- Bottom half of a palm-sized folding quadcopter. Datum: ground z 0, centreline x 0, tail toward +y; mm.
- Four arms turn on vertical axes at x ±21.8, y ±26.8. Their bore is 3.96, between faces at z 13.8 and 18.65. They are 5.6 wide from z 14.3 to 16.1, and two 0.6 leads from each pass round its axis, under the arm. They open to 30° off the cross axis and fold 105° toward the waist.
- The upper half meets at z 17. Screws 1.7 × 6 on the arm axes seat at z 19.7.
- A battery 24.8 wide slides in from the tail at z 6 and stops at y −12.9. Windows in its floor span x 5.4 to 9.8 each side, from y −11.4 to −8.7. It releases at 5 to 10 N.
- Board undersides: z 19.4, screws at (±11.2, −15); z 10, screws at (±10.4, −20.6). The lower board gives off about 1.3 W.
- Camera ears, 1 thick: back at y −35.2, out to x ±10.4, z 11.5 to 16.7.
- Two 3 mm lamps lie along y at x ±12.6, z 18.3. The backs of their flanges, 3.8 across, are at y −33.
- The battery's plug hangs from the upper board. Its side flanges are 1.2 thick, centred on y −14.6, out to x ±6.6.
- Load: 15 N on an arm, 21.1 from its axis.
- 100,000 a year.

Bosses, rails, latches and board posts in one light piece call for injection moulding. ABS gives stiff 1.0 mm walls and springs enough for a latch.

Each arm turns on a 3.8 mm boss, which leaves 0.08 mm play a side. The boss is bored as the pilot for the screw. The end of the lug's mouth stops the open arm, and a buttress stops the folded one.

Rails guide the battery with 0.15 mm a side, and two bulkheads stop it at y −12.9. Two tongues, 4.4 mm wide and 10.1 mm long, are cut free in the belly. Their 0.6 mm barbs enter the battery's windows. The pack comes out for every charge, and ABS bears only about 1.1 % strain that often. Riding over a barb strains a tongue by about 1.5 × 1.0 × 0.6 / 9.3² = 1.0 %; a 0.9 mm barb would strain it by 1.7 %. The 45° ramp lets a pull of about 5.6 N release the pack, still to be tested; a 40° ramp would let go at about 4.8 N, under the 5 N needed.

The ear slots are open at the top, so the camera drops in from above. Five slots in the belly ventilate the lower board.

The model, in build123d:

```python
"""Lower shell."""

import functools
import math
from build123d import *

WALL, ROOF_WALL = 1.0, 1.1
DRAFT = 1.0
RIB_DRAFT = 0.6
SHUT_OFF = 3  # the lean of a window's edges, where the mould's halves shut on each other
PLAY = 0.1
CORNER_R = 0.4  # inside corners
HINGE_X, HINGE_Y = 21.8, 26.8
SPREAD = 30  # an open arm against the cross axis
FOLD = 105  # folded, the aircraft is 64 wide
NOSE_Y, TAIL_Y = -41, 37
WAIST = 14.8
BROW, CHEEK, TEMPLE, SHOULDER, NECK = (10, -39.7), (14.4, -35.6), (17.6, -30.7), (18.5, -14.5), (WAIST, -9)
HIP = [(WAIST, 17.5), (19.2, 25), (19, 29), (16.5, 32.3), (11.5, 35.6)]
SEAM = 17
BELLY_Z = 5
FLOOR = BELLY_Z + WALL
BELLY_NOSE = [(11.8, -37.2), (WAIST, -33.6)]
CHIN = [(-37.2, 9.4), (-29, BELLY_Z)]
JAW = [(-40, 16.4), (-37, 14.4)]
CHEEK_Z, CHEEK_UNDER, CHEEK_SLOPE = 15, 12.6, 58
BILGE = 1.2  # chamfer along the belly
BAY_END = 32.4  # the belly stops here, and the battery's end closes the tail
GUIDE_Y = (-7, 3, 14)  # ribs that carry the flight board
RAIL_TOP, RAIL_PLAY = 8.4, 0.15  # a rail along each side guides the battery all the way in
VENT_X, VENT_Y, VENT_W, VENT_L = (-6, -3, 0, 3, 6), -21.5, 1.2, 9
LATCH_X, LATCH_W, LATCH_SLOT, LATCH_ROOT, LATCH_EDGE = 7.6, 4.4, 1.1, -1.5, -11.4
LATCH_BARB, LATCH_RAMP, LATCH_LEAD, LATCH_PRELOAD = 0.6, 45, 32, 0.04  # a higher barb overstrains the tongue in frequent use
LUG_R, LUG_REACH, LUG_SPLAY = 5.3, 12, 20
LUG_Z0 = 11.4
MOUTH_Z0, MOUTH_Z1, MOUTH_END = 13.4, 18.7, -6.8  # the lip under the mouth walls in a gutter for the leads
PIVOT_D, THRUST_D = 3.8, 5.3
END_PLAY = 0.05
RING_Z = 13.8
CAM_D = 7.9
JAMB_R, JAMB_RIBS = CAM_D / 2 + 0.15, (-55, -100)  # the open stop is thickened and tied to the pivot
STOP = (4.6, 5.8)  # the stretch of the folded arm that a buttress meets
ARM_Z, ARM_W, ARM_EAVE, ARM_RIDGE, RIDGE_W = 14.3, 5.6, 16.1, 19.6, 1.2
CAMERA_W = 18
CAMERA_DEPTH = 5.8
CAMERA_BACK = NOSE_Y + CAMERA_DEPTH
CAMERA_BAY = CAMERA_W / 2 + 0.25
EAR_X = 10.4
EAR_Z0 = 11.5
EAR_PLAY = 0.05
LAMP_X, LAMP_Y, LAMP_Z = 12.6, -33, 18.3  # the back of its flange
LAMP_D = 3
LAMP_FLANGE = 3.8
PACK_W = 24.8
PACK_Y0 = -12.9
BAY = PACK_W / 2 + 0.2
CELL_T = 8
TAPE = (16, 30, 0.5)
SWELL = 0.1 * CELL_T  # free room over the cell
TRAY_FLOOR = FLOOR + WALL
CELL_Z = TRAY_FLOOR + TAPE[2]
TRAY_TOP = CELL_Z + CELL_T + SWELL
CONTACT_Z = 14
CONTACT_W = 10.3
FLANGE_X, FLANGE_T, FLANGE_Y, FLANGE_PLAY = 6.6, 1.2, -14.6, 0.05  # the plug's flanges stand in slots of the bulkheads, which take push and pull
FLIGHT_Z = 19.4
FLIGHT_SCREW = (11.2, -15)
WIFI_Z = 10
WIFI_PLAN = [(9.2, -33.4), (9.2, -31.4), (13.2, -31.4), (13.2, -17)]
WIFI_SCREW = (10.4, -20.6)
POST_D = 3
PIVOT_SCREW, BOARD_SCREW = (1.7, 6, 3.2, 1.4), (1.4, 4, 2.7, 1.15)
PILOT = 0.8
UP = (Align.CENTER, Align.CENTER, Align.MIN)


def polar(r, angle):
    return r * math.cos(math.radians(angle)), r * math.sin(math.radians(angle))


def both_halves(points):
    return [*points, *((-x, y) for x, y in reversed(points))]


def polygon(points, inset=0.0):
    with BuildSketch() as sketch:
        with BuildLine():
            Polyline(*points, close=True)
        make_face()
        if inset:
            offset(amount=-inset, kind=Kind.INTERSECTION)
    return sketch.sketch


def rectangle(x0, x1, y0, y1):
    return polygon([(x0, y0), (x1, y0), (x1, y1), (x0, y1)])


def rounded(width, height, radius, at=(0, 0)):
    with BuildSketch() as sketch:
        with Locations(at):
            RectangleRounded(width, height, radius)
    return sketch.sketch


def prism(outline, z0, z1, angle=DRAFT):
    """The outline drawn from z0 to z1, narrowing on the way by the draft."""
    way = (0, 0, math.copysign(1, z1 - z0))
    with BuildPart() as part:
        extrude(Pos(0, 0, z0) * outline, amount=abs(z1 - z0), dir=way)
        if angle:
            draft([face for face in part.faces() if abs(face.normal_at().Z) < 0.5], Plane((0, 0, z0), z_dir=way), angle)
    return part.part


def pin(x, y, tip_d, z0, z1, angle=RIB_DRAFT):
    """A round post or core pin from its root at z0 to its tip at z1."""
    height = abs(z1 - z0)
    with BuildPart() as part:
        with Locations(Plane((x, y, z0), z_dir=(0, 0, z1 - z0))):
            Cone(tip_d / 2 + height * math.tan(math.radians(angle)), tip_d / 2, height, align=UP)
    return part.part


def eased(shape, end, radius=CORNER_R):
    """Rounds the edges of the lowest (0) or the highest (-1) face."""
    with BuildPart() as part:
        add(shape)
        fillet(part.faces().sort_by(Axis.Z)[end].outer_wire().edges(), radius)
    return part.part


def across(profile, x0, x1):
    """A side profile (y, z) drawn from x0 to x1."""
    with BuildPart() as part:
        extrude(Plane.YZ.offset(x0) * profile, amount=x1 - x0, dir=(1, 0, 0))
    return part.part


def along(profile, y0, y1):
    """A cross section (x, z) drawn from y0 to y1."""
    with BuildPart() as part:
        extrude(Plane.XZ.offset(-y0) * profile, amount=y1 - y0, dir=(0, 1, 0))
    return part.part


def turned(profile):
    """A half section (r, z) turned about z."""
    with BuildPart() as part:
        revolve(Plane.XZ * profile, Axis.Z)
    return part.part


def pair(shape):
    """A feature of the right side, and its mirror image."""
    return [shape, shape.mirror(Plane.YZ)]


def at_hinges(shape):
    """A feature drawn about one hinge (x along the open arm, y toward the waist), at all four."""
    front = shape.moved(Location((HINGE_X, -HINGE_Y), -SPREAD))
    return [*pair(front), *pair(front.mirror(Plane.XZ))]


def body_plan(inset=0.0, head_only=False):
    left = lambda point: (-point[0], point[1])
    rear = [(2 * NECK[0] - SHOULDER[0], 2 * NECK[1] - SHOULDER[1]), (2 * NECK[0] - SHOULDER[0], 0)] if head_only else [NECK, *HIP]
    with BuildSketch() as plan:
        with BuildLine():
            ThreePointArc(left(BROW), (0, NOSE_Y), BROW)
            for side in (tuple, left):
                ThreePointArc(side(BROW), side(CHEEK), side(TEMPLE))
                Polyline(*map(side, (TEMPLE, SHOULDER, *rear)))
            if head_only:
                Line(rear[-1], left(rear[-1]))
            else:
                ThreePointArc(rear[-1], (0, TAIL_Y), left(rear[-1]))
        make_face()
        if inset:
            offset(amount=-inset, kind=Kind.INTERSECTION)
    return plan.sketch


def lug_plan(inset=0.0):
    r, turn = LUG_R - inset, LUG_SPLAY - 90
    outer = Vector(polar(r, turn))
    root = outer - Vector(polar(LUG_REACH - 3 + inset, LUG_SPLAY))
    with BuildSketch() as plan:
        with BuildLine():
            ThreePointArc(outer, (r, 0), (0, r))
            Polyline((0, r), (-LUG_REACH - inset, r), root, outer)
        make_face()
    return plan.sketch


def between(a, b):
    """A place at a whose y runs toward b."""
    return Location(a, math.degrees(math.atan2(a[0] - b[0], b[1] - a[1])))


@functools.cache
def lower_skin(inset=0.0, radius=0.0):
    """radius rounds the corners between the walls and floors of lugs and hips."""
    top, bottom = SEAM + inset, BELLY_Z + inset
    chin = across(polygon([CHIN[0], (-42, 12), (-42, 2), (-23.4, 2)], -inset), -20, 20)
    chin -= prism(rectangle(-CAMERA_BAY + inset + 0.1, CAMERA_BAY - inset - 0.1, -44, -20), SEAM, 0)  # a keel stays behind the camera
    run = (CHIN[1][0] - CHIN[0][0]) * math.sin(math.atan2(WAIST - BELLY_NOSE[0][0], BELLY_NOSE[1][1] - BELLY_NOSE[0][1]))
    drop = CHIN[0][1] - BELLY_Z
    jowl = between(*BELLY_NOSE) * along(polygon([(run, CHIN[0][1] + drop), (-2 * run, BELLY_Z - drop), (run, BELLY_Z - drop)], -inset), -3, 16)
    jowl &= prism(rectangle(BELLY_NOSE[0][0] - 1.5, 20, -45, 0), 0, CHEEK_UNDER - 1, 0)
    bilge = along(polygon([(WAIST - BILGE - 3, BELLY_Z - 2.8), (WAIST + 3, BELLY_Z - 2.8), (WAIST + 3, BELLY_Z + BILGE + 3.2)], -inset), -45, 45)
    with BuildPart() as cheeks:
        add(prism(body_plan(inset, head_only=True), top, CHEEK_Z + 0.6 * inset))
        under = cheeks.faces().sort_by(Axis.Z)[0]
        add(prism(Pos(0, 0, -under.center().Z) * under, under.center().Z, CHEEK_UNDER + 0.6 * inset, CHEEK_SLOPE))
        add(across(polygon([*JAW, (-33, 11.7), (-43, 11.7), (-43, 18.4)], -inset), -20, 20), mode=Mode.SUBTRACT)
    bay = prism(rectangle(-CAMERA_BAY - 0.25 - inset, CAMERA_BAY + 0.25 + inset, -46, CAMERA_BACK + 0.35 + inset), 3, SEAM + 2)
    hips, lug = (prism(plan, top, LUG_Z0 + inset) for plan in (polygon(both_halves(HIP[:-1]), inset), lug_plan(inset)))
    if radius:
        hips, lug = eased(hips, 0, radius), eased(lug, 0, radius)
    with BuildPart() as skin:
        add(prism(polygon(both_halves([*BELLY_NOSE, (WAIST, BAY_END)]), inset), top, bottom))
        add([chin, *pair(jowl), *pair(bilge)], mode=Mode.SUBTRACT)
        add(cheeks.part)
        add(hips)
        add(at_hinges(lug))
        add(bay, mode=Mode.SUBTRACT)
    return skin.part


def mouth(z):
    """The lug's opening between the seam and z. Its end on the closed side stops the open arm."""
    half = ARM_W / 2
    flank = lambda height: -0.05 - half + (half - RIDGE_W / 2) * (height - ARM_EAVE) / (ARM_RIDGE - ARM_EAVE)
    jamb = [(flank(SEAM), SEAM), (flank(MOUTH_Z1), MOUTH_Z1)] if z > SEAM else [(-half / 2, MOUTH_Z0), (-half, ARM_Z), (-half - 0.05, SEAM)]
    section = polygon([*jamb, (LUG_R + 1, jamb[-1][1]), (LUG_R + 1, jamb[0][1])])
    return across(section, -10, 10) & prism(rectangle(MOUTH_END, 8, -4, LUG_R + 0.2), SEAM, z, SHUT_OFF)


def ear_slot():
    """In the lower shell, for the camera's right ear. Its edges toward the camera lean more than the faces that are cemented."""
    x, faces = CAMERA_BAY + 0.1, (CAMERA_BACK - WALL - EAR_PLAY, CAMERA_BACK + EAR_PLAY)
    return prism(rectangle(x, EAR_X + 0.5, *faces), EAR_Z0, SEAM + 1, -RIB_DRAFT) + prism(rectangle(x - 0.05, x + 0.05, *faces), EAR_Z0, SEAM + 1, -SHUT_OFF)


def cable_window():
    """In the lower shell, behind the camera, for its flat cable."""
    return prism(rectangle(-7, 7, CAMERA_BACK - 1, CAMERA_BACK + 2), SEAM + 1, WIFI_Z, SHUT_OFF)


def battery_way():
    """In the lower shell's tail, flared at the mouth."""
    return prism(polygon(both_halves([(BAY - 0.05, BAY_END - 1.5), (BAY + 0.55, BAY_END + 0.3)])), FLOOR, SEAM + 1, -SHUT_OFF)


def lamp_seat(d, y0, y1):
    with BuildSketch() as section:
        with Locations((LAMP_X, LAMP_Z)):
            Circle(d / 2)
    return along(section.sketch, y0, y1)


def latch_barb():
    """Side view: a steep ramp holds the battery against its stop, a gentle one lets it in."""
    rise = lambda height, angle: height / math.tan(math.radians(angle))
    foot = LATCH_EDGE - rise(LATCH_PRELOAD, LATCH_RAMP)
    crest = foot + rise(LATCH_BARB, LATCH_RAMP)
    end = crest + 0.15 + rise(LATCH_BARB, LATCH_LEAD)
    return [(foot, FLOOR - 0.3), (foot, FLOOR), (crest, FLOOR + LATCH_BARB), (crest + 0.15, FLOOR + LATCH_BARB), (end, FLOOR), (end, FLOOR - 0.3)]


def latch_plan():
    """The right tongue: x from and to, and the y of its tip."""
    return LATCH_X - LATCH_W / 2, LATCH_X + LATCH_W / 2, LATCH_EDGE - 0.2


def bulkhead():
    """Stops the battery, and holds a flange of its plug in a slot; sizes at the top."""
    x0, x1, y0, y1 = CONTACT_W / 2 + 0.25, FLANGE_X + 0.25, FLANGE_Y - FLANGE_T / 2 - FLANGE_PLAY, FLANGE_Y + FLANGE_T / 2 + FLANGE_PLAY
    plan = polygon([(x0, PACK_Y0), (x0, y1), (x1, y1), (x1, y0), (x0, y0), (x0, y0 - WALL), (x1 + WALL, y0 - WALL), (x1 + WALL, y1), (WAIST - 0.7, y1), (WAIST - 0.7, PACK_Y0)])
    lead_in = prism(rectangle(x0 - 1, x1 + 0.3, y0 - 0.3, y1 + 0.3), TRAY_TOP, TRAY_TOP - 0.6, 30)
    slot = prism(rectangle(x0 - 1, x1, y0, y1), CONTACT_Z, TRAY_TOP, -RIB_DRAFT) + prism(rectangle(x0 - 1, x1, y0, y1), CONTACT_Z, BELLY_Z, RIB_DRAFT)
    return prism(plan, TRAY_TOP, BELLY_Z + 0.5, -RIB_DRAFT) - slot - lead_in


def pivot_corings():
    return at_hinges(pin(0, 0, 3, LUG_Z0 - 0.2, RING_Z - END_PLAY - WALL, DRAFT))


@functools.cache
def make_lower_shell():
    skin, room = lower_skin(), eased(lower_skin(WALL, WALL / 2), 0)  # inside corners of half the wall in the lugs
    stock = lower_skin(WALL / 2)
    near, far = (Vector(along_arm, ARM_W / 2).rotate(Axis.Z, FOLD) for along_arm in STOP)
    buttress = polygon([(near.X, near.Y), (far.X, far.Y), (MOUTH_END - 2, far.Y), (MOUTH_END - 2, near.Y)])
    pivot = turned(polygon([(0, LUG_Z0 + 0.5), (THRUST_D / 2 + 0.04, LUG_Z0 + 0.5), (THRUST_D / 2, RING_Z - END_PLAY), (PIVOT_D / 2, RING_Z - END_PLAY),
                            (PIVOT_D / 2 - 0.045, MOUTH_Z1 - 0.1), (PIVOT_D / 2 - 0.345, MOUTH_Z1 + 0.2), (0, MOUTH_Z1 + 0.2)]))
    jamb = prism(polygon([(0, 0), polar(9, -20), polar(9, -110)]), LUG_Z0, SEAM, RIB_DRAFT) & prism(lug_plan(WALL / 2), SEAM, LUG_Z0 + 0.5)
    jamb -= [pin(0, 0, 2 * JAMB_R, SEAM + 1, LUG_Z0), mouth(MOUTH_Z0 - 1)]
    jamb += [prism(rectangle(2, JAMB_R + 0.4, -0.6, 0.6), LUG_Z0 + 0.5, RING_Z - 2 * PLAY).rotate(Axis.Z, angle) for angle in JAMB_RIBS]
    rail = PACK_W / 2 - (TRAY_TOP - RAIL_TOP) * math.tan(math.radians(RIB_DRAFT)) + RAIL_PLAY
    x0, x1, tip = latch_plan()
    latch_slot = polygon([(x0 - LATCH_SLOT, LATCH_ROOT), (x0 - LATCH_SLOT, tip - LATCH_SLOT), (x1 + LATCH_SLOT, tip - LATCH_SLOT), (x1 + LATCH_SLOT, LATCH_ROOT),
                          (x1, LATCH_ROOT), (x1, tip), (x0, tip), (x0, LATCH_ROOT)])
    inside = [
        *(rib for y in GUIDE_Y for rib in pair(prism(rectangle(BAY - 0.1, WAIST, y - 0.6, y + 0.6), BELLY_Z, SEAM, RIB_DRAFT))),
        *pair(prism(rectangle(rail, WAIST, PACK_Y0 - 0.5, BAY_END), RAIL_TOP, BELLY_Z, -RIB_DRAFT)),
        *pair(prism(rectangle(WAIST - WALL - 0.02, WAIST - 0.1, HIP[0][1] - 1, BAY_END), TRAY_TOP, LUG_Z0, -RIB_DRAFT)),  # fences the rear leads' slack off from the battery
        *pair(prism(rectangle(CAMERA_BAY + 0.7, 17, LAMP_Y, LAMP_Y + 1.1), FLOOR, SEAM, RIB_DRAFT)),  # behind the lamp's flange
        *pair(pin(*WIFI_SCREW, POST_D, BELLY_Z, WIFI_Z)), *pair(bulkhead()),
        *pair(prism(rectangle(2.4, 3.6, CAMERA_BACK + 0.8, WIFI_PLAN[0][1] + 0.8), BELLY_Z, WIFI_Z)),  # under the camera board's front edge
    ]
    with BuildPart() as shell:
        add(skin)
        add(room, mode=Mode.SUBTRACT)
        add(at_hinges(mouth(MOUTH_Z0 - 1)), mode=Mode.SUBTRACT)
        add([feature & stock for feature in inside])
        add([*at_hinges(pivot), *at_hinges(jamb), *at_hinges(prism(buttress, LUG_Z0 + 0.5, ARM_EAVE, RIB_DRAFT))])
        add(pair(pin(*FLIGHT_SCREW, POST_D, BELLY_Z + 0.5, FLIGHT_Z)))
        # tabs locate the upper shell and carry the flight board; others back the lamps
        add([tab for y in GUIDE_Y for tab in pair(prism(rectangle(BAY + 0.05, WAIST - ROOF_WALL - PLAY, y - 0.46, y + 0.46), SEAM, FLIGHT_Z, RIB_DRAFT))])
        add(pair(prism(rectangle(LAMP_X - 1.6, LAMP_X + 1.6, LAMP_Y + 0.13, LAMP_Y + 0.97), SEAM, LAMP_Z - 0.35)))
        # the battery's way in and its latch
        add(battery_way(), mode=Mode.SUBTRACT)
        add(across(polygon([(BAY_END - 0.9, FLOOR + 0.02), (BAY_END + 0.1, FLOOR - 0.45), (BAY_END + 0.1, FLOOR + 0.02)]), -BAY, BAY), mode=Mode.SUBTRACT)
        add(pair(prism(latch_slot, FLOOR + 0.1, BELLY_Z - 0.1, 0)), mode=Mode.SUBTRACT)
        add(pair(across(polygon(latch_barb()), x0 + 0.35, x1 - 0.35)))
        # slots for the camera's ears, a window for its flat cable, and beds for the lamps
        add(pair(ear_slot()), mode=Mode.SUBTRACT)
        add(cable_window(), mode=Mode.SUBTRACT)
        add([*pair(lamp_seat(LAMP_D + 2 * PLAY, NOSE_Y, LAMP_Y - 0.5)), *pair(lamp_seat(LAMP_FLANGE + 2 * PLAY, LAMP_Y - 1.15, LAMP_Y + 0.11))], mode=Mode.SUBTRACT)
        add([prism(rounded(VENT_W, VENT_L, 0.5, (x, VENT_Y)), FLOOR + 0.2, BELLY_Z - 0.2) for x in VENT_X], mode=Mode.SUBTRACT)
        add(pivot_corings(), mode=Mode.SUBTRACT)
        add(at_hinges(pin(0, 0, PILOT * PIVOT_SCREW[0] - 0.06, MOUTH_Z1 + 1, LUG_Z0 + 1, 0.5)), mode=Mode.SUBTRACT)
        for at, z in ((FLIGHT_SCREW, FLIGHT_Z), (WIFI_SCREW, WIFI_Z)):
            add(pair(pin(*at, PILOT * BOARD_SCREW[0] - 0.03, z + 0.5, z - BOARD_SCREW[1] + 0.1, 0.5)), mode=Mode.SUBTRACT)
    return shell.part


result = make_lower_shell()
```
